Each end of an air cylinder needs a soft stop, 4,000 pieces a year, the same piece at both ends. It sits in a recess in the end cover, 33 mm across and 2 mm deep, with an undercut at the floor, 34.6 mm across and 0.8 mm high. Measured from that floor, the piston has to come to rest at 4.5 mm.

A 16 mm rod passes through one stop and a 13 mm screw head through the other. The worst arrival brings 1.3 J with 1,560 N still pushing behind it, and the piston must not touch the cover. When the piston rests on the stop, air has to reach its whole face, or it will start weakly. The stop must be replaceable by hand and needs no fastener. Greased air, 5 to 50 °C, 15 million strokes.

Urethane takes repeated blows and grease, and at 4,000 a year one mould pays. The ring is 32.8 mm outside and 22 mm inside, which clears both the rod and the screw head.

It is 4.5 mm thick and so stands 2.5 mm out of its recess. With 465 mm² of area and a modulus near 30 MPa at 90 Shore A, its stiffness is 30 × 465 / 4.5 = 3.1 kN/mm. The worst arrival peaks at about 4.8 kN and presses it 1.55 mm, so 0.95 mm remains before metal meets. Its life under these blows is still to be tested.

A lip round the back, 34.2 mm across and 0.7 mm thick, snaps into the undercut. Four radial slots in the front face, 3 mm wide and 0.8 mm deep, let air in from the bore wall across the piston. The flat back makes a simple parting face for the mould.

The part in build123d (millimetres):

```python
"""Bumper. A urethane ring with a retaining lip. Its four slots let air reach the whole piston while that rests on it."""

from build123d import *

BUMPER_D, BUMPER_BORE, BUMPER_T, BUMPER_SLOT_W, BUMPER_SLOT_DEPTH = 32.8, 22, 4.5, 3, 0.8  # 90 Shore A, about 3 kN/mm
BUMPER_LIP_D, BUMPER_LIP_T = 34.2, 0.7
UP = (Align.CENTER, Align.CENTER, Align.MIN)
DOWN = (Align.CENTER, Align.CENTER, Align.MAX)

with BuildPart() as bumper:
    Cylinder(BUMPER_D / 2, BUMPER_T, align=UP)
    Cylinder(BUMPER_LIP_D / 2, BUMPER_LIP_T, align=UP)
    Hole(BUMPER_BORE / 2)
    with Locations((0, 0, BUMPER_T)), PolarLocations(0, 2, 45, 180):
        Box(2 * BUMPER_D, BUMPER_SLOT_W, BUMPER_SLOT_DEPTH, align=DOWN, mode=Mode.SUBTRACT)

result = bumper.part
```
